This is the long lower side member of a field robot's welded frame, 843 mm from end to end, and one pattern must serve left and right. Measured from the front end, 25 mm square cross members butt against its inner face at 42.5, 140, 735 and 830.5 mm, and 20 mm posts stand on it at 10, 54, 735 and 833 mm. On its centre line it takes M8 screws from below at 77, 105, 655 and 683 mm, where a track's leg pushes up with 1 kN per pair, and M4 skirt screws from below at 170, 380 and 590 mm; a rear cover takes one M4 screw from outside at 833 mm, 10 mm above the underside. It works in mud and rain, and 100 are needed a year.

I use the cross members' own section, 25 x 25 x 2 mm steel tube, sawn square, so that every tube joint is a square end welded to a flat side.

The leg's M8 screws would crush a hollow tube. Four 16.2 mm holes go right through it, for threaded 16 mm bosses to be welded in. The rear pair's 1 kN acts 66 mm from the nearest cross member in a 595 mm span, which gives 59 Nm. That is about 110 MPa even if the boss adds nothing to the drilled section.

A 2 mm wall is too thin for an M4 thread, so the light screws get 6 mm holes, countersunk for flush rivet nuts. The rear cover's hole is in both side walls, which makes the piece fit either side. The inward one is covered by the end of the last cross member and stays empty.

CAD program (CadQuery, mm):

```python
"""Sill."""

import cadquery as cq

SIDES = (1, -1)  # left, right
RIVET_NUT = {4: (6, 8), 5: (7, 9)}
RIVET_HEAD = 0.7
SEAM_Y = -370
FRAME_REAR = 473
SKIRT_Z = 250
RETURN_SCREWS = (-200, 10, 220)
ROW_Z, SEAM_PITCH = 492, 57.5
TAIL_SCREW_Y, TAIL_SCREW_Z = 463, [ROW_Z - SEAM_PITCH * k for k in range(5)]
TUBE = 25
TUBE_WALL = 2
TUBE_R = 3
TRAY_T = 2
BASE_Z = SKIRT_Z + TRAY_T
BUNG_HOLE = 16.2
LEG_Y = (-320, 340)
FOOT_BOLTS = (27, 55)
FOOT_BOLT_Y = [y + way * b for y, way in zip(LEG_Y, (1, -1)) for b in FOOT_BOLTS]


def square_tube(size, length):
    bore = size - 2 * TUBE_WALL
    outer = cq.Workplane("XY").rect(size, size).extrude(length).edges("|Z").fillet(TUBE_R)
    inner = cq.Workplane("XY").rect(bore, bore).extrude(length).edges("|Z").fillet(TUBE_R - TUBE_WALL)
    return outer.cut(inner)


FRAME_L = FRAME_REAR - SEAM_Y


def rivet_holes(body, face, points, m=4):
    """Countersunk holes through one wall of the tube."""
    d = RIVET_NUT[m][0]
    return body.copyWorkplane(face).pushPoints(points).cskHole(d, d + 2 * RIVET_HEAD, 90, depth=TUBE_WALL)


# +y is its underside
underside = cq.Workplane("ZX", origin=(0, TUBE / 2, 0))
tube = (
    square_tube(TUBE, FRAME_L)
    .copyWorkplane(underside)
    .pushPoints([(y - SEAM_Y, 0) for y in FOOT_BOLT_Y])
    .hole(BUNG_HOLE, TUBE)
)
tube = rivet_holes(tube, underside, [(y - SEAM_Y, 0) for y in RETURN_SCREWS])
for s in SIDES:  # so that it serves on either side
    screw = (s * TUBE / 2, BASE_Z + TUBE / 2 - TAIL_SCREW_Z[-1], TAIL_SCREW_Y - SEAM_Y)
    side = cq.Workplane(cq.Plane(origin=screw, xDir=(0, 1, 0), normal=(s, 0, 0)))
    tube = rivet_holes(tube, side, [(0, 0)])

result = tube
```
